Needed: 30,000 wheels a year for the third mesh of a servo, each taking 153 N on its teeth at stall from an 11-tooth pinion of module 0.3, profile shift +0.5, at 9 mm centres. The wheel has 49 teeth and drives a 13-tooth pinion of module 0.4, profile shift +0.5, on its own axis, whose teeth are turned down to 5.6 mm for the top 2.2 mm and leave a shoulder below. Above is a 7 mm bush in a 10 mm boss; measured down from the bush's face, the pinion's end is at 0.1 mm, its shoulder at 2.3 mm and the next gear at 2.7 mm, the boss's face is 0.1 mm higher than the bush's, the cover round the boss at least 0.75 mm higher, and beside the wheel, 11 mm from its axis, stands a 6.6 mm shaft. The gearbox is closed and greased.

The torque is 153 N × 7.35 mm = 1.12 N m through teeth of module 0.3. I use 16MnCr5, turned, broached, hobbed and case hardened, for hard flanks over a tough core.

Only 2.2 mm lies between the pinion's shoulder and its end, and I want more face than that. The rim therefore rises round the boss: the face is 2.7 mm wide, and a dish in the upper side, 10.8 mm across and 0.5 mm deep, lets boss and bush reach in with 0.4 mm round them. About 1.4 mm of rim remains between the dish and the tooth roots.

A profile shift of -0.5, opposite to the pinion's, keeps the 9 mm centres and makes the wheel 15 mm across. It passes the neighbouring shaft by 11 - 7.5 - 3.3 = 0.2 mm.

The broached hole fits the pinion's tooth form, so teeth carry the torque. Shoulder and bush keep the wheel in place.

The part in CadQuery (millimetres):

```python
"""Third wheel, drawn upside down: z = 0 is the top of its rim, 0.4 above the bush's face, and z runs down."""

import math
import cadquery as cq


class Teeth:
    def __init__(self, module, count, shift, backlash, topping):
        self.module = module
        self.count = count
        self.shift = shift
        self.backlash = backlash
        self.topping = topping


MODULES = (0.3, 0.3, 0.3, 0.4)
PINION_TEETH = (10, 13, 11, 13)
WHEEL_TEETH = (50, 47, 49, 42)
FACES = (1, 1.8, 2.7, 4.4)  # of the wheels
PRESSURE_ANGLE = 20
SHIFTS = (0.35, 0.5, 0.5, 0.5)  # plus on the pinion, minus on the wheel
TOPPING = 0.15  # modules off the pinions' tips, which leaves them a land of 0.4 to 0.5 of the module
PINION_BACKLASH = (0.03, 0.03, 0.03, 0.025)  # off each tooth
WHEEL_BACKLASH = (0.07, 0.07, 0.04, 0.025)  # room for the anodising and for moulded centres 0.1 off; least at the output, where it is felt
PINIONS = [Teeth(*mesh, TOPPING) for mesh in zip(MODULES, PINION_TEETH, SHIFTS, PINION_BACKLASH)]
WHEELS = [Teeth(module, count, -shift, backlash, 0) for module, count, shift, backlash in zip(MODULES, WHEEL_TEETH, SHIFTS, WHEEL_BACKLASH)]
WHEEL_GAP = 0.4
PIN_BUSH_BOSS = 10
STUB_D = {1: 4.2, 2: 3.6, 3: 5.6}  # each pinion's teeth are turned down to this inside its wheel
STUB_PILOT = {1: 3.6, 2: 3, 3: 4.75}  # drilled before the toothed hole is broached
STUB_PRESS = 0.02  # the teeth carry the torque; more would close the bores
DISH_D, DISH_DEPTH = PIN_BUSH_BOSS + 2 * WHEEL_GAP, 0.5  # the cover's bush reaches into the third wheel


def polar(radius, angle):
    return radius * math.cos(angle), radius * math.sin(angle)


def tip_d(teeth):
    return teeth.module * (teeth.count + 2 + 2 * teeth.shift - 2 * teeth.topping)


def root_d(teeth):
    return teeth.module * (teeth.count - 2.5 + 2 * teeth.shift)


def base_r(teeth):
    return teeth.module * teeth.count / 2 * math.cos(math.radians(PRESSURE_ANGLE))


def half_tooth(teeth, radius):
    """Half the angle that an involute tooth covers at this radius."""
    alpha, there = math.radians(PRESSURE_ANGLE), math.acos(min(base_r(teeth) / radius, 1))
    return (math.pi / 2 + 2 * teeth.shift * math.tan(alpha) - teeth.backlash / teeth.module) / teeth.count + math.tan(alpha) - alpha - math.tan(there) + there


def gear_outline(teeth):
    """Involute spur teeth, the first on +x."""
    tip, root = tip_d(teeth) / 2, root_d(teeth) / 2
    foot = max(root, base_r(teeth))
    flank = [(r, half_tooth(teeth, r)) for r in (foot, (foot + tip) / 2, tip)]
    pitch = 2 * math.pi / teeth.count
    outline = cq.Workplane("XY").moveTo(*polar(foot, -flank[0][1]))
    for k in range(teeth.count):
        rising = [polar(r, k * pitch - half) for r, half in flank]
        falling = [polar(r, k * pitch + half) for r, half in reversed(flank)]
        gap = [polar(root, k * pitch + a) for a in (flank[0][1], pitch / 2, pitch - flank[0][1])]
        outline = (
            outline.threePointArc(rising[1], rising[2])
            .threePointArc(polar(tip, k * pitch), falling[0])
            .threePointArc(falling[1], falling[2])
        )
        if foot > root:
            outline = outline.lineTo(*gap[0])
        outline = outline.threePointArc(gap[1], gap[2])
        if foot > root:
            outline = outline.lineTo(*polar(foot, (k + 1) * pitch - flank[0][1]))
    return outline.close()


def toothed_hole(stage, depth):
    """The broached hole in a wheel that grips the turned-down teeth of this stage's pinion at their tips and flanks."""
    teeth = PINIONS[stage]
    tight = STUB_PRESS / (2 * teeth.module * math.tan(math.radians(PRESSURE_ANGLE)))
    broach = Teeth(teeth.module, teeth.count, teeth.shift - tight, teeth.backlash, teeth.topping)
    stub = cq.Workplane("XY").circle((STUB_D[stage] - STUB_PRESS) / 2).extrude(depth)
    pilot = cq.Workplane("XY").circle(STUB_PILOT[stage] / 2).extrude(depth)
    return gear_outline(broach).extrude(depth).intersect(stub).union(pilot)


def flat_wheel(stage):
    face = FACES[stage - 1]
    return gear_outline(WHEELS[stage - 1]).extrude(face).cut(toothed_hole(stage, face))


dish = cq.Workplane("XY").circle(DISH_D / 2).extrude(DISH_DEPTH)

result = flat_wheel(3).cut(dish)
```
